Along each side of a rail carriage, a rubber lip closes the gap beside the rail. Please design its carrier. The lip is bonded to the carrier's inner edge, 8.8 from the rail's middle, and pushes on it with about 1 N.

Heights count from the carriage's underside. Above the carrier lie a plastic retainer and the end caps, all at height 0.8; nothing may hang below the underside. The steel body leaves room out to 13.1, the caps to 12.93. The caps' outer faces are 55.4 apart. Each has a recess 0.5 deep, from 8.77 to 12.93 wide and up to height 9.7, which the end seal's flat plate covers. An M2 screw passes through there at 11.75, height 7.4. The lower edge of the recess's floor is chamfered at 45°, up to height 1.4. The carrier goes in from below and must stay put in dust, grease and knocks. Quantity: 400,000 a year.

Only 0.8 mm of height is free, and the lip needs a stiff edge over 55 mm. Steel strip 0.5 mm thick does that. I use DC01, stamped from coil and phosphated so that the rubber bonds.

The strip lies from height 0.3 to 0.8, flat against the retainer and caps. Its ends are bent up to height 9.5 and fill the caps' 0.5 mm recesses, so the end seal's plate clamps them when the M2 screws are tightened. No extra fastener is needed.

The screw's slot is 2.2 mm wide and open at the outer edge. A closed hole would leave a web of 0.05 mm there, which can't be stamped. The bends have an inside radius of 0.3 mm, and the flanges' corners are rounded.

CAD program (FreeCAD, mm):

```python
"""Seal strip. The bottom seal's carrier. Its ends are bent up, and clamped between cap and end seal by the end screws"""

import FreeCAD as App
import Part
from FreeCAD import Vector

MID = 7.4  # height of the M2 end screws
LENGTH = 39.4
SCREW_X = 11.75
SCREW_CLEAR = 2.2
FIT = 0.1
CAP_L = 8
STRIP_L, STRIP_OUT, STRIP_Z, STRIP_T = LENGTH + 2 * CAP_L, 12.9, 0.3, 0.5
STRIP_IN, STRIP_R, BEND_R, FLANGE_TOP = 8.8, 0.3, 0.3, 9.5
REBATE_Z = STRIP_Z + STRIP_T
slotted = True


def rounded_block(length, z, radius):
    """Block from z up to the flanges' top, with its two lower end edges rounded"""
    block = Part.makeBox(STRIP_OUT - STRIP_IN, length, FLANGE_TOP - z, Vector(STRIP_IN, -length / 2, z))
    bends = [e for e in block.Edges
             if abs(e.CenterOfMass.z - z) < 1e-6 and abs(abs(e.CenterOfMass.y) - length / 2) < 1e-6]
    return block.makeFillet(radius, bends)


strip = rounded_block(STRIP_L, STRIP_Z, BEND_R + STRIP_T).cut(
    rounded_block(STRIP_L - 2 * STRIP_T, REBATE_Z, BEND_R))

if slotted:
    r = SCREW_CLEAR / 2
    x_end = 2 * STRIP_OUT - SCREW_X
    top = Vector(SCREW_X, -STRIP_L, MID + r)
    bottom = Vector(SCREW_X, -STRIP_L, MID - r)
    arc = Part.Arc(top, Vector(SCREW_X - r, -STRIP_L, MID), bottom).toShape()
    sides = Part.makePolygon([bottom, Vector(x_end, -STRIP_L, MID - r), Vector(x_end, -STRIP_L, MID + r), top])
    slot = Part.Face(Part.Wire([arc] + sides.Edges)).extrude(Vector(0, 2 * STRIP_L, 0))
    strip = strip.cut(slot)

# edges across the flanges' thickness have their centres midway through it
corners = [e for e in strip.Edges
           if abs(abs(e.CenterOfMass.y) - (STRIP_L - STRIP_T) / 2) < 1e-4
           and e.CenterOfMass.z > MID - SCREW_CLEAR]
strip = strip.makeFillet(STRIP_R, [e for e in corners if abs(e.CenterOfMass.x - SCREW_X) > FIT])

result = strip
Part.show(result)
```
